This part closes the front of a servo motor and bolts it to a machine tool; 2,000 are needed a year. From the mounting face, rearward: the machine takes a 110 j6 pilot 3.5 mm high, four 11 mm holes on a 165 mm circle and four M8 threads on 130 mm, all on the diagonals of a 140 mm square. A 30 x 52 x 7 shaft seal sits from 5 to 12 mm, and a 6206 bearing (62 x 16), held both ways, from 15 to 31 mm. The housing starts at 18 mm with a 125 mm bore and eight M6 threads at 61.5 / 35.5 mm and 35.5 / 61.5 mm from the axis. It is a cross with 92 mm arms, so the bolt heads lie in its notches. Winding fills radii 42 to 60 mm from 29 mm on. The bearing carries 1,340 N radially, and coolant must stay out.

The pilot, seal, bearing and housing must share one axis, so one piece carries all four seats. Its ribbed, dished shape would waste most of a solid block. At 2,000 a year I have it gravity die cast in A356 with at least 1.5° draft, and turn the seats.

The bearing rests on a shoulder at 15 mm, and a circlip holds it from behind. Its hub is 76 mm across, so 7 mm of wall surrounds the bearing and 5.5 mm remains at the circlip groove. The hub also passes inside the winding. Eight ribs, 5 mm thick, tie it to the spigot and end at 24.5 mm, short of the wires. A dish in front reaches 8 mm behind the mounting face and leaves a 7 mm web.

The spigot is 0.06 mm smaller than the housing's bore and has a groove for a 2 mm O-ring. The M6 heads sink into counterbores, with 7 mm of metal under them, and stay clear of the machine. The corners are milled to 15.5 mm as flat seats for the mounting bolts.

The model, in CadQuery:

```python
"""Front flange."""

import math
import cadquery as cq

DRAFT = 1.5  # degrees, gravity die castings
STOCK, CAST_ROUND = 1, 1.5  # on their machined faces; in their inside corners
LEAD_IN = 0.5
SPIGOT_PLAY = 0.06  # on the diameter, taken off the spigot
GROOVE_DEEP = 1.6
GROOVE_WIDE = 2.7
CLEAR = {2.5: 2.7, 3: 3.4, 4: 4.5, 5: 5.5, 6: 6.6}  # clearance holes
PITCH = {2.5: 0.45, 3: 0.5, 4: 0.7, 5: 0.8, 6: 1, 8: 1.25}
TAP_DRILL = {2.5: 2.05, 3: 2.5, 4: 3.3, 5: 4.2, 6: 5, 8: 6.8}
DRILL_ON = 2  # pitches of drilled hole under a blind thread
POINT = 140  # drill point
FLANGE, FLANGE_CORNER, FLANGE_THICK, EAR_THICK = 140, 12, 18, 15.5
PILOT, PILOT_HIGH = 110, 3.5  # IEC 60072, j6
MOUNT_CIRCLE, MOUNT_HOLE = 165, 11
FACE_CIRCLE, FACE_THREAD, FACE_THREAD_DEEP = 130, 8, 11.5  # IEC 60072 FT130
DISH_RIM, DISH_FLOOR, DISH_DEEP = 51, 47, 8
JAW_ANGLES, JAW_WIDE, JAW_RADIUS = (30, 150, 270), 17, 50.2  # reliefs in the dish's wall
DIMPLE_RADIUS, DIMPLE = 35, 2.5
SEAL_BOSS, SEAL_BOSS_AT = 30.5, 4.7
SEAL_OUTER, SEAL_WIDE, SEAL_AT, SEAL_STOP = 52, 7, 5, 48  # DIN 3760, 30 x 52 x 7
FRONT_BEARING, FRONT_BEARING_AT = (30, 62, 16), 15  # 6206, the fixed bearing
BORE_CLIP_GROOVE = 65
BORE_CLIP_SLOT = 2.15
FRONT_HUB, FRONT_HUB_END = 38, 38
FLANGE_WEB, FLANGE_RIBS, RIB_THICK, FLANGE_RIB_END = 15, 8, 5, 24.5
SPIGOT_LONG, SPIGOT_WALL = 8, 6.5
TIE = 6
TIE_OUT = 61.5
TIE_SIDE = 35.5
TIE_COUNTERBORE, TIE_SEAT = 13.5, 11
ARM = 92
NOTCH = 10
STATOR_OUTER = 125


def polar(radius, angle):
    return radius * math.cos(math.radians(angle)), radius * math.sin(math.radians(angle))


def circle_of(radius, angles):
    return [polar(radius, angle) for angle in angles]


def square_of(x, y):
    return [(x, y), (-x, y), (-x, -y), (x, -y)]


def lean(depth, angle=DRAFT):
    return depth * math.tan(math.radians(angle))


DIAGONALS = (45, 135, 225, 315)
TIE_PLACES = square_of(TIE_OUT, TIE_SIDE) + square_of(TIE_SIDE, TIE_OUT)
MOUNT_PLACES = circle_of(MOUNT_CIRCLE / 2, DIAGONALS)
FACE_PLACES = circle_of(FACE_CIRCLE / 2, DIAGONALS)


def turned(points):
    """A polygon of (radius, z) revolved about Z; a third number at a corner rounds it."""
    corners = [point[:2] for point in points]
    profile = cq.Sketch().polygon([*corners, corners[0]])
    for x, y, *own in points:
        if own:
            profile = profile.vertices(cq.NearestToPointSelector((x, y, 0))).fillet(own[0]).reset()
    return cq.Workplane("XZ").placeSketch(profile).revolve(360, (0, 0, 0), (0, 1, 0))


def spigot(bore, shoulder, tip, groove_from_tip=2.5):
    """Turned outline of a spigot with its O-ring groove, from the shoulder to the tip."""
    radius, root, way = (bore - SPIGOT_PLAY) / 2, bore / 2 - GROOVE_DEEP, math.copysign(1, tip - shoulder)
    far = tip - way * groove_from_tip
    near = far - way * GROOVE_WIDE
    return [(radius, shoulder), (radius, near), (root, near), (root, far), (radius, far), (radius, tip - way * LEAD_IN), (radius - LEAD_IN, tip)]


def tapped(size, deep):
    """A blind tapped hole that goes up from z = 0, with the drilled hole beyond it."""
    core, floor = TAP_DRILL[size] / 2, deep + DRILL_ON * PITCH[size]
    return turned([(0, -1), (size / 2, -1), (size / 2, deep), (core, deep), (core, floor), (0, floor + lean(core, 90 - POINT / 2))])


def rib(inner, outer, thick, foot, top):
    """A drafted radial rib along +x, from z = foot to z = top."""
    thin = thick - 2 * lean(top - foot)
    return (
        cq.Workplane("YZ", origin=(inner, 0, 0))
        .polyline([(-thick / 2, foot), (thick / 2, foot), (thin / 2, top), (-thin / 2, top)])
        .close()
        .extrude(outer - inner)
    )


FRONT_SEAT_END = FRONT_BEARING_AT + FRONT_BEARING[2]
FLANGE_SPIGOT = spigot(STATOR_OUTER, FLANGE_THICK, FLANGE_THICK + SPIGOT_LONG)
FLANGE_PILOT = [(PILOT / 2 - LEAD_IN, -PILOT_HIGH), (PILOT / 2, LEAD_IN - PILOT_HIGH), (PILOT / 2, 0)]
FLANGE_SEAL_SEAT = [(SEAL_OUTER / 2 + 0.3, SEAL_BOSS_AT), (SEAL_OUTER / 2, SEAL_BOSS_AT + 0.8), (SEAL_OUTER / 2, SEAL_AT + SEAL_WIDE), (SEAL_STOP / 2, SEAL_AT + SEAL_WIDE)]
FLANGE_BEARING_SEAT = [(FRONT_BEARING[1] / 2 + 1, FRONT_HUB_END), (FRONT_BEARING[1] / 2, FRONT_HUB_END - 1), (FRONT_BEARING[1] / 2, FRONT_BEARING_AT), (SEAL_STOP / 2, FRONT_BEARING_AT)]


def flange_casting():
    """The die parts at the mounting face."""
    rim, spigot_end, hub_end = -PILOT_HIGH - STOCK, FLANGE_THICK + SPIGOT_LONG + STOCK, FRONT_HUB_END + STOCK
    pocket, seat = STATOR_OUTER / 2 - SPIGOT_WALL, FRONT_BEARING[1] / 2 - STOCK
    casting = (
        cq.Workplane("XY", origin=(0, 0, -STOCK))
        .sketch()
        .rect(FLANGE, FLANGE)
        .vertices()
        .fillet(FLANGE_CORNER)
        .finalize()
        .extrude(FLANGE_THICK + 2 * STOCK, taper=DRAFT)
    )
    # pilot and spigot
    casting = casting.union(turned([
        (0, rim), (PILOT / 2 + STOCK, rim), (PILOT / 2 + STOCK + lean(4), -STOCK, CAST_ROUND), (STATOR_OUTER / 2 + 4, -STOCK), (STATOR_OUTER / 2 + 4, FLANGE_THICK + STOCK),
        (STATOR_OUTER / 2 + STOCK + lean(8), FLANGE_THICK + STOCK, CAST_ROUND), (STATOR_OUTER / 2 + STOCK, spigot_end), (0, spigot_end)]))
    # the dish round the seal's boss, with its three reliefs
    casting = casting.cut(turned([
        (0, rim), (DISH_RIM, rim), (DISH_RIM - lean(STOCK), -PILOT_HIGH), (DISH_FLOOR, DISH_DEEP, 1.5), (SEAL_BOSS + 0.6, DISH_DEEP, 1.5),
        (SEAL_BOSS, SEAL_BOSS_AT - STOCK), (0, SEAL_BOSS_AT - STOCK)]))
    relief = rib(DISH_FLOOR - 5, PILOT / 2, JAW_WIDE, rim, DISH_DEEP).intersect(
        turned([(0, rim), (DISH_RIM - 0.2, rim), (JAW_RADIUS, DISH_DEEP, 1), (0, DISH_DEEP)]))
    for angle in JAW_ANGLES:
        casting = casting.cut(relief.rotate((0, 0, 0), (0, 0, 1), angle))
    # pocket, bearing hub and ribs behind
    casting = casting.cut(turned([(0, spigot_end), (pocket, spigot_end), (pocket - lean(12, 3), FLANGE_WEB, 3), (0, FLANGE_WEB)]))
    casting = casting.union(turned([
        (0, FLANGE_WEB - 1), (FRONT_HUB + 6, FLANGE_WEB - 1), (FRONT_HUB + 6, FLANGE_WEB), (FRONT_HUB + lean(24), FLANGE_WEB, 3), (FRONT_HUB, hub_end), (0, hub_end)]))
    blade = rib(FRONT_HUB - 2, pocket + 2, RIB_THICK, FLANGE_WEB - 1, FLANGE_RIB_END)
    for i in range(FLANGE_RIBS):
        casting = casting.union(blade.rotate((0, 0, 0), (0, 0, 1), (i + 0.5) * 360 / FLANGE_RIBS))
    return casting.cut(turned([
        (0, 0), (SEAL_STOP / 2 - STOCK + lean(12), 0), (SEAL_STOP / 2 - STOCK, SEAL_AT + SEAL_WIDE), (SEAL_STOP / 2 - STOCK + lean(4), FRONT_BEARING_AT + STOCK),
        (seat - lean(23), FRONT_BEARING_AT + STOCK, CAST_ROUND), (seat, hub_end), (0, hub_end)]))


between = FRONT_HUB + 4
# turned on both sides
flange = flange_casting().intersect(turned([
    (FLANGE, 0), *FLANGE_PILOT[::-1], (between, -PILOT_HIGH), (between, SEAL_BOSS_AT), *FLANGE_SEAL_SEAT, *FLANGE_BEARING_SEAT[::-1],
    (between, FRONT_HUB_END), (between, FLANGE_SPIGOT[-1][1]), *FLANGE_SPIGOT[::-1], (FLANGE, FLANGE_THICK)]))
flange = flange.cut(cq.Workplane("XY", origin=(0, 0, FRONT_SEAT_END)).circle(BORE_CLIP_GROOVE / 2).extrude(BORE_CLIP_SLOT))
# seats for the mounting bolts
flange = flange.cut(
    cq.Workplane("XY", origin=(0, 0, EAR_THICK))
    .pushPoints(square_of(ARM / 2 + 2 * NOTCH, ARM / 2 + 2 * NOTCH))
    .rect(4 * NOTCH, 4 * NOTCH)
    .extrude(FLANGE_THICK - EAR_THICK)
    .edges("|Z")
    .fillet(NOTCH)
)
flange = (
    flange.copyWorkplane(cq.Workplane("XY", origin=(0, 0, FLANGE_THICK)))
    .pushPoints(MOUNT_PLACES)
    .hole(MOUNT_HOLE)
)
flange = (
    flange.copyWorkplane(cq.Workplane(cq.Plane(origin=(0, 0, 0), xDir=(1, 0, 0), normal=(0, 0, -1))))
    .pushPoints(TIE_PLACES)
    .cboreHole(CLEAR[TIE], TIE_COUNTERBORE, TIE_SEAT)
)
thread = tapped(FACE_THREAD, FACE_THREAD_DEEP)
for x, y in FACE_PLACES:
    flange = flange.cut(thread.translate((x, y, 0)))
for x, y in circle_of(DIMPLE_RADIUS, JAW_ANGLES):
    flange = flange.cut(cq.Workplane(obj=cq.Solid.makeCone(DIMPLE, 0, DIMPLE, pnt=cq.Vector(x, y, DISH_DEEP - DIMPLE / 2))))

result = flange
```
